- Keeps steam from escaping under the loose lid of a laboratory bath, 2,000 a year.
- Datum: the lid's middle; y rearward, mm.
- Lid: it sits inside a shallow steel tray, 170.2 × 133.2 between edges that hang 9.1 below the plate.
- Deck: flat steel round an opening 146.8 wide, from y −60.4 to 68.5, with front corners of 40 radius. The seal presses on it at the front and both sides.
- Rear: the lid has its own metal lip, which lies on the deck 10 below the plate. No sealing is needed there, but condensate running along the lid must be turned back into the bath.
- The only force is the lid's weight, about 2.4 N.
- Steam, water and glycol, −10 to 100 °C; wiped clean

With only 2.4 N on it, the seal can't rely on being squeezed. About 4,100 mm² of foam lies on the deck, so the pressure is about 2.4 / 4,100 = 0.0006 MPa. It therefore has to be soft and lie flat all round. Closed-cell polyamide foam does that, and doesn't soak up condensate.

It is 10 mm thick: the lid's edges hang 9.1 mm, so the foam reaches the deck first, and its face is level with the metal lip behind.

Outside it measures 168 × 133.2 mm, which places it between the lid's edges while gluing. The inside is 144 × 110 mm. That puts 10.6 mm of foam on the deck at each side and about 6 mm at the front.

Between the sides, the rear strip lies wholly over the opening. It seals nothing, but stops condensate on its way to the lip, so that it drips into the bath. It also closes the ring, which can then be cut in one stroke with a steel-rule die and glued in without joints.

The part in build123d (millimetres):

```python
"""Lid seal. Holds back vapour; only the lid's weight presses it. Behind, where the lid's lip closes the opening, it sheds the drips into the bath."""

from build123d import *

THIN = 0.91
LID_W = 172
LID_L = 135
LID_SEAL = 10
SEAL_OUTSIDE, SEAL_INSIDE = (LID_W - 4, LID_L - 2 * THIN, 3), (LID_W - 28, LID_L - 25, 6)

with BuildPart() as seal:
    with BuildSketch():
        RectangleRounded(*SEAL_OUTSIDE)
        RectangleRounded(*SEAL_INSIDE, mode=Mode.SUBTRACT)
    extrude(amount=LID_SEAL)

result = seal.part
```
